One piece is to carry three planets and be the gearbox's output shaft. Measure from the shoulder its bearings rest on, z = 0, with the output upward.

- Planets: 39.36 mm tips, on a 48 mm circle, z = -39 to -18.5, each with a 1 mm washer at both faces. They turn on 12 mm pins, 40 mm long.
- A separate plate, 76 mm across and 8 mm thick, holds the pins' lower ends; its top face is at z = -40.15 and must be tied to your part.
- Case: 80 mm room from z = -17.5 to -3, then a 56 mm hole up to 0.
- Bearings: two, 35 x 62 x 14, z = 0 to 28. Seal for a 35 mm shaft, z = 31 to 38.
- Driven shaft: a 24 mm bore from z = 43 to 78, with an 8 mm keyway from z = 43 to 61.5.

72 Nm at worst, 300 rpm. 300 a year.

Each pin carries 72 / (3 x 0.024) = 1,000 N, and would tilt if held at one end only. So a 13 mm disc takes one end of the pins, and three posts between the planets carry the plate for the other.

The posts are 14 mm thick on a 60 mm circle, which leaves 0.8 mm to the planets' tips. They are 22.8 mm long: planets, washers and 0.3 mm of end play. M4 threads in their ends take the plate.

Disc, posts and shaft are one piece of 42CrMo4, turned and milled, so the shaft needs no joint to the disc. The disc is 76 mm in its 80 mm room. The 35 mm journal has a circlip groove behind the bearings, and its seal track is induction-hardened to 50 HRC. The shaft is ground and the pin holes are reamed.

The end is 23.98 mm across and reaches z = 76, 2 mm short of the bore's end. Its keyway is 8 mm wide, 4 mm deep and 20 mm long.

The model, in CadQuery:

```python
"""Carrier. Here z = 0 is at the posts' lower ends; the shoulder that its bearings rest on is at z = 40.15, and the output points upward."""

import math
import cadquery as cq

EDGE = 0.5
LEAD = 1  # lead-in of seats and spigots
PRESS = 0.03  # a pin's hole is finished this much under size on the side that keeps it
METRIC = {4: (0.7, 3.3, 4.5, 8, 7, 3), 5: (0.8, 4.2, 5.5, 9.5, 8.5, 4), 6: (1, 5, 6.6, 11, 10, 5),
          8: (1.25, 6.8, 9, 14, 13, 6), 10: (1.5, 8.5, 11, 17.5, 16, 8)}
FLANGE_T = 37
NECK_L = 29
COVER_T = 15
BODY_L = 69
PLATE_T = 14
Z_COVER = FLANGE_T
Z_BODY = Z_COVER + NECK_L + COVER_T
Z_PLATE = Z_BODY + BODY_L
Z_BLOCK = Z_PLATE + PLATE_T
BALL_D = 35
BALL_B = 14
JOURNAL_D = BALL_D + 0.01  # k5, tight in the inner rings
WASHER_T = 1
SHAFT_CLIP_GROOVE = 33
SHAFT_CLIP_SLOT = 1.6
NUT_T = 8
KEY_B = 8
KEY_L = 20
KEY_DEPTH = 4
PIN_L, PIN_VENT = 40, 3  # planet pin and the hole behind it
NEEDLE_BEARING_BORE = 12  # shaft diameter, inside the needles
NEEDLE_BEARING_L = 10  # width
SMALL_MODULE = 0.8
SUN_TEETH = 12
PLANET_TEETH = 48
PLANETS = 3
PLANET_CIRCLE = SMALL_MODULE * (SUN_TEETH + PLANET_TEETH)
CUP_SUNK, PLANET_PLAY = 0.25, 0.3  # needle cups under the planet's faces; its end play
PLANET_B = 2 * (NEEDLE_BEARING_L + CUP_SUNK)
ANNULUS_B = PLANET_B + 2  # width of the internal gear round the planets, 1 mm beyond each of their faces


def circle_of(diameter, count, start=0):
    """Evenly spaced points on a circle."""
    return [(diameter / 2 * math.cos(a), diameter / 2 * math.sin(a)) for a in (math.radians(start + 360 * k / count) for k in range(count))]


BLOCK_SEAT_Z = 30
RELIEF_W = 2
RELIEF_DEPTH = 0.3
DRIVE_D = 24
PINION_SLEEVE_L = 19
DRIVE_SHAFT_D = DRIVE_D - 0.02  # the carrier's end, in the driven shaft's bore
Z_PINION_BEARINGS = Z_BLOCK + BLOCK_SEAT_Z
Z_PINION = Z_PINION_BEARINGS - NUT_T - PINION_SLEEVE_L
BOSS_H = 12
COVER_SPIGOT_H = 3
BODY_SEAT_Z = 43
CARRIER_D, CARRIER_T, CARRIER_SHOULDER_D, CARRIER_JOURNAL_END, Z_DRIVE_END = 76, 13, 42, 1, 200
POST_D = 14
POSTS = circle_of(60, PLANETS, 60)
PLANET_PINS = circle_of(PLANET_CIRCLE, PLANETS)
POST_L = PLANET_B + 2 * WASHER_T + PLANET_PLAY
CARRIER_PLATE_T = 8
PIN_DEPTH = PIN_L - CARRIER_PLATE_T - POST_L
Z_ANNULUS = Z_BODY + COVER_SPIGOT_H
Z_PLANETS = Z_ANNULUS + (ANNULUS_B - PLANET_B) / 2
Z_CARRIER = Z_PLANETS + (PLANET_B - POST_L) / 2
Z_CARRIER_BEARINGS = Z_BODY + BODY_SEAT_Z
CARRIER_SHOULDER, CARRIER_L = Z_CARRIER_BEARINGS - Z_CARRIER, Z_DRIVE_END - Z_CARRIER
CARRIER_STEP = Z_PLATE + BOSS_H + CARRIER_JOURNAL_END - Z_CARRIER
KEY_Z = Z_PINION + PINION_SLEEVE_L - 1 - KEY_L / 2  # middle of the key
CARRIER_GROOVES = [(BALL_D - 2 * RELIEF_DEPTH, CARRIER_SHOULDER, RELIEF_W), (SHAFT_CLIP_GROOVE, CARRIER_SHOULDER + 2 * BALL_B, SHAFT_CLIP_SLOT)]
CARRIER_THREAD = 8


def drilled(points, z, diameter, depth):
    """Cylinders that rise from this height."""
    return cq.Workplane("XY", origin=(0, 0, z)).pushPoints(points).circle(diameter / 2).extrude(depth)


def tapped(points, z, size, depth):
    """Blind threads, drilled three pitches deeper."""
    return drilled(points, z, size, depth).union(drilled(points, z, METRIC[size][1], depth + 3 * METRIC[size][0]))


def reamed(points, z, diameter, depth, over=0):
    """Blind dowel holes, with the pilot drill's run-out."""
    return drilled(points, z, diameter + over, depth).union(drilled(points, z, diameter - 0.2, depth + 1))


carrier = (
    cq.Workplane("XY", origin=(0, 0, POST_L))
    .circle(CARRIER_D / 2).extrude(CARRIER_T)
    .faces(">Z").edges().chamfer(EDGE)
    .faces(">Z").workplane()
    .circle(CARRIER_SHOULDER_D / 2).extrude(CARRIER_SHOULDER - POST_L - CARRIER_T)
    .faces(">Z").edges().chamfer(EDGE)
    .faces(">Z").workplane()
    .circle(JOURNAL_D / 2).extrude(CARRIER_STEP - CARRIER_SHOULDER)
    .faces(">Z").edges().chamfer(LEAD)
    .faces(">Z").workplane()
    .circle(DRIVE_SHAFT_D / 2).extrude(CARRIER_L - CARRIER_STEP)
    .faces(">Z").edges().chamfer(LEAD)
)
for root, z, width in CARRIER_GROOVES:
    carrier = carrier.cut(cq.Workplane("XY", origin=(0, 0, z)).circle(root / 2 + 6).circle(root / 2).extrude(width))

carrier = (
    carrier
    .union(cq.Workplane("XY").pushPoints(POSTS).circle(POST_D / 2).extrude(POST_L))
    .cut(tapped(POSTS, 0, 4, CARRIER_THREAD))
    .cut(reamed(PLANET_PINS, POST_L, NEEDLE_BEARING_BORE, PIN_DEPTH + 1, -PRESS))
    .cut(drilled(PLANET_PINS, POST_L, PIN_VENT, CARRIER_T))
)

keyway = (
    cq.Workplane("YZ", origin=(DRIVE_D / 2 - KEY_DEPTH, 0, KEY_Z - Z_CARRIER))
    .slot2D(KEY_L, KEY_B, 90)
    .extrude(KEY_DEPTH)
)

result = carrier.cut(keyway)
```
